Under the front edge of a moulding machine's table, a small desk must present two start buttons, 400 mm apart, and a stop button midway to a standing operator who starts about 150 shots an hour. Measured from the wall behind it, the table's underside and the centre line, the wall has M6 threads at ±275 mm, 30 and 150 mm down, the table reaches 220 mm out, and lifting lugs fill 215 to 255 mm on each side, 40 mm out and 50 mm down. The buttons fit 22.3 mm holes, reach 42 mm behind the desk's face and have caps of 30 and 40 mm that stand 21 mm proud, each with a 34 x 12 mm label centred 41 mm below it; no cap may pass the table's edge, where a leaning body could press it, and 300 desks are needed yearly.

A box open at top and bottom is enough here: the table covers it, and the fitter reaches screws and wiring from below. I cut it from 2 mm DC01, which folds cleanly, and make it from one blank with six bends.

- **Face tilted 18° upward**, towards the eyes and hands of someone standing. Its middle is 192 mm out from the wall, and even the lower edge of the stop cap stays just behind the table's edge.
- **Face 105 mm high.** The labels reach 47 mm below the buttons' centres, and the flat ends at 51 mm, where the lower lip's bend begins.
- **Lips 15 mm deep**, folded back along the upper and the lower edge. Without them the face is a flat strip, 100 mm high and 626 mm long between the cheeks, and a hard push of 150 N on the stop button bends it by 14 mm even if its ends are held rigid. Beside the hole the stress is then 150 x 626 / 8 / 51.8 = 227 MPa, and DC01 may yield from 140 MPa. With the lips the face bends by 1.2 mm even if its ends turn freely, and the stress is 150 x 626 / 4 / 247 = 95 MPa.
- **Start buttons 582 mm apart**, not the 400 mm of the brief. At 400 mm they leave 370 mm between their caps, so the hand and elbow of one arm can press both while the other hand is in the mould. ISO 13851 asks for 550 mm between unshielded buttons, and 582 mm leaves 552 mm, which allows for the buttons' play in their holes. Shields deep enough to keep an elbow off would stand out past the table's edge, where bodies lean. I ask the lead engineer to confirm the wider spacing, and the wiring's designer for 91 mm more wire to each start button.
- **630 mm wide**, with a cheek at each end. The cheeks run down to 168 mm at the wall, which spreads the two screws on each side and steadies the ends of the face against pushing hands.
- **Flanges 54 mm wide**, turned inward on the wall. They take the screws in 6.6 mm holes and end 6 mm short of the lifting lugs.

The edges are broken by hand, and powder coating protects the sheet.

The model, in CadQuery:

```python
"""Apron."""

import math
import cadquery as cq

SIDES = (-1, 1)
DEBURR = 0.3  # the edges of plates, panels and castings that are too large to tumble are broken by this much
CLEAR = {4: 4.5, 5: 5.5, 6: 6.6, 8: 9, 10: 11, 12: 13.5, 16: 17.5, 20: 22}  # ISO 273


def sin(angle):
    return math.sin(math.radians(angle))


def cos(angle):
    return math.cos(math.radians(angle))


FRAME_Z = 120
FRAME_H = 860
SHEET = 2
FRAME_TOP = FRAME_Z + FRAME_H
APRON_SCREWS = [(s * 275, z - FRAME_TOP) for s in SIDES for z in (830, 950)]
APRON_X, APRON_H, DESK_TILT = 315, 168, 18
DESK_LOW, DESK_HIGH, LIP = -55, 50, 15  # the desk's edges, from the buttons' centres, and the depth of the lips along them
DESK = cq.Plane((0, -192, -49), (1, 0, 0), (0, -cos(DESK_TILT), sin(DESK_TILT)))
START_BUTTONS = (-291, 291)  # 552 between their caps, so that one arm can't press both
BUTTON_HOLE = 22.3

x, leg = APRON_X, 3 * SHEET
inner, bend = x - SHEET, 2 * SHEET  # inside face of the sides, outside radius of the folds
low, high = DESK_LOW + bend, DESK_HIGH - bend  # the flat between the lips' folds
top, bottom = [DESK.toWorldCoords((0, y, -leg)).toTuple()[1:] for y in (high, low)]

# the tilted desk, folded down at both ends
desk = (
    cq.Workplane(cq.Plane(DESK.toWorldCoords((0, high, 0)), (1, 0, 0), (0, -sin(DESK_TILT), -cos(DESK_TILT))))
    .moveTo(x, -leg)
    .lineTo(x, -bend)
    .tangentArcPoint((x - bend, 0), relative=False)
    .lineTo(-x + bend, 0)
    .tangentArcPoint((-x, -bend), relative=False)
    .lineTo(-x, -leg)
    .lineTo(-inner, -leg)
    .lineTo(-inner, -bend)
    .tangentArcPoint((-x + bend, -SHEET), relative=False)
    .lineTo(x - bend, -SHEET)
    .tangentArcPoint((inner, -bend), relative=False)
    .lineTo(inner, -leg)
    .close()
    .extrude(high - low)
)

# the lips along its upper and lower edge; they end where the folds of the sides begin, which leaves the corners open
lips = (
    cq.Workplane(cq.Plane(DESK.toWorldCoords((bend - x, 0, 0)), (0, sin(DESK_TILT), cos(DESK_TILT)), (1, 0, 0)))
    .moveTo(DESK_HIGH, -LIP)
    .lineTo(DESK_HIGH, -bend)
    .tangentArcPoint((high, 0), relative=False)
    .lineTo(low, 0)
    .tangentArcPoint((DESK_LOW, -bend), relative=False)
    .lineTo(DESK_LOW, -LIP)
    .lineTo(DESK_LOW + SHEET, -LIP)
    .lineTo(DESK_LOW + SHEET, -bend)
    .tangentArcPoint((low, -SHEET), relative=False)
    .lineTo(high, -SHEET)
    .tangentArcPoint((DESK_HIGH - SHEET, -bend), relative=False)
    .lineTo(DESK_HIGH - SHEET, -LIP)
    .close()
    .extrude(2 * (x - bend))
)

# a side, with the flange that is screwed to the frame
flange_x = 261  # 6 short of the lifting lugs
flange = (
    cq.Workplane("XY", origin=(0, 0, -APRON_H))
    .moveTo(x, -leg)
    .lineTo(x, -bend)
    .tangentArcPoint((x - bend, 0), relative=False)
    .lineTo(flange_x, 0)
    .lineTo(flange_x, -SHEET)
    .lineTo(x - bend, -SHEET)
    .tangentArcPoint((inner, -bend), relative=False)
    .lineTo(inner, -leg)
    .close()
    .extrude(APRON_H - 1)
)
side = (
    cq.Workplane("YZ", origin=(inner, 0, 0))
    .polyline([top, bottom, (-leg, -APRON_H), (-leg, -1)])
    .close()
    .extrude(SHEET)
    .union(flange)
)
apron = desk.union(side).union(side.mirror("YZ"))


def sharp(e):
    """The cut edges of the sheet, without those across its thickness and the lines along the folds."""
    length = e.Length()
    if abs(length - SHEET) < 0.01 or abs(length - (high - low)) < 0.01:
        return False
    return abs(length - (APRON_H - 1)) > 0.01 or abs(e.Center().x) < flange_x + 1


def sharp_on_lips(e):
    """The same for the lips: the edges at their ends and along their rims."""
    if abs(e.Length() - SHEET) < 0.01:
        return False
    return abs(e.Center().x) > 1 or DESK.toLocalCoords(e.Center()).z < 1 - LIP


apron = apron.edges().filter(sharp).chamfer(DEBURR)
apron = apron.union(lips.edges().filter(sharp_on_lips).chamfer(DEBURR))

screw_holes = cq.Workplane("XZ").pushPoints(APRON_SCREWS).circle(CLEAR[6] / 2).extrude(SHEET)
button_holes = (
    cq.Workplane(DESK)
    .pushPoints([(x, 0) for x in (*START_BUTTONS, 0)])
    .circle(BUTTON_HOLE / 2)
    .extrude(-SHEET)
)

result = apron.cut(screw_holes).cut(button_holes)
```
